Terminal housings stand in a row, each closing the open side of the one before. The last one has nothing beside it, and its live metal would be exposed. This part closes it.

Measured on the housing's open face, from the clamp screw's axis (y forward) and the current bar's underside (z up):
- The face's front edge, with the solder bay's cover on, runs from (14, −18.5) up to (10.5, 7.5) and back to (4, 13.2); its rear is at y = −15.5.
- Behind y = −8 the housing ends at z = −6, where it sits on a rail.
- Three pins of 2.3 mm diameter stand out 2 mm at (8.7, 4), (5.4, −7) and (−12.6, 0.3).
- A lip, 0.8 mm thick, stands out 1.95 mm along the rear edge above z = −6.
- Tightening the screw can push the clamp outward with about 80 N.
- Flame-retardant; 10,000 a year.

A flat plate that follows the housing's side is enough. It is moulded in flame-retardant polyamide in a simple two-plate tool, with 0.5° of draft on its edge.

The plate is 2 mm thick, the length of the pins, so they grip over all but their chamfered tips and do not stand out. Its three holes are 2.2 mm in diameter, giving 0.1 mm of press on each pin, and no screw or glue is needed. Whether that grip resists the 80 N push is to be tested.

The outline covers the clamp, the tab and the solder bay, and steps up to z = −6 behind y = −8 to clear the rail. At the rear it stops at y = −14.65, leaving 0.05 mm to the lip, which overlaps the joint and lengthens the air path.

The model, in build123d:

```python
"""End plate."""

from build123d import *

DRAFT = 0.5
SEAT = -6
BACK, TOP, BOTTOM, HEEL = -15.5, 13.2, -18.5, -8
BROW, NOSE, TOE = (4, TOP), (10.5, 7.5), (14, BOTTOM)
LAP, LAP_T, LAP_PLAY = 2, 0.8, 0.05  # thickness of the plate, thickness of the housing's lip, gap between them; the lip makes 9 mm of air path from the tab to the transformer's core
SOCKET_D = 2.2
PINS = ((8.7, 4), (5.4, -7), (-12.6, 0.3))  # the housing's pins: over its wire entry, under it, and in a notch of its tab

back = BACK + LAP_T + LAP_PLAY
with BuildPart() as plate:
    with BuildSketch(Plane.YZ):
        Polygon((back, SEAT), (HEEL, SEAT), (HEEL, BOTTOM), TOE, NOSE, BROW, (back, TOP), align=None)
    extrude(amount=LAP, taper=DRAFT)
    with Locations(Plane.YZ), Locations(*PINS):
        Hole(SOCKET_D / 2)

result = plate.part
```
